Each freezer shelf rests on four small supports that users move by hand, without tools, to another height on slotted steel uprights. An upright's face is 1.5 mm thick, with slots 14 mm high and 2 mm wide at 25.4 mm pitch, and 8 mm of free depth behind it. The shelf's edge is a round bar of 10 mm, its centre 7.5 to 10 mm from the upright's face, and must not slide off; with 40 kg spread evenly on the shelf and its own 34 N, a support carries up to 113 N. At −30 °C and under wiping with detergent or 70 % ethanol it must not rust. 32,000 are used a year.

At 32,000 a year a blanking die pays, so the support is a flat piece struck from 1.5 mm strip in one stroke. It stands on edge in the 2 mm slots, where it is stiffest. Stainless 304 needs no coating that the slots would scrape off.

A 12 mm high hook passes through one 14 mm slot and drops behind the upright. A 6 mm tongue enters the next slot down and keeps the clip from swinging sideways. Lifting it 6 mm frees both. The hook reaches 4.5 mm behind the face, within the 8 mm there.

The ledge is 21 mm long and ends in a 5 mm high nib that holds the bar. If the bar slides out to the nib, 113 N acts 18 mm from the upright. The heel bears 26 mm below the hook's tip, so the hook pulls with 113 × 18 / 26 = 78 N. Its 4.2 mm arm then sees 78 × 5.6 / 4.4 = 99 MPa, which 304 carries.

Corners are rounded to 0.8 mm for the die.

CAD program (OpenSCAD, mm):

```openscad
// Shelf clip.

$fn = 96;

UPRIGHT_T = 1.5;
SLOT_PITCH = 25.4;
SLOT_L = 14;
CLIP_REACH = 28;
CLIP_NOTCH = 1.8;
CLIP_CORNER = 0.8;
CLIP_OUTLINE = [
    [-6, 0], [-6, -12], [-CLIP_NOTCH, -12], [-CLIP_NOTCH, 0.6 - SLOT_L / 2], [0, 0.6 - SLOT_L / 2],
    [0, -SLOT_PITCH], [-5, -SLOT_PITCH], [-5, -SLOT_PITCH - 6], [0, -SLOT_PITCH - 6], [0, -38],
    [4, -38], [CLIP_REACH, -5], [CLIP_REACH, 5], [CLIP_REACH - 5, 5], [CLIP_REACH - 7, 0]
];

// Rounds the outer corners, then the inner ones.
module round_corners(r) {
    offset(r = -r) offset(delta = r)
        offset(r = r) offset(delta = -r)
            children();
}

module clip() {
    linear_extrude(height = UPRIGHT_T, center = true)
        round_corners(CLIP_CORNER)
            polygon(CLIP_OUTLINE);
}

clip();
```
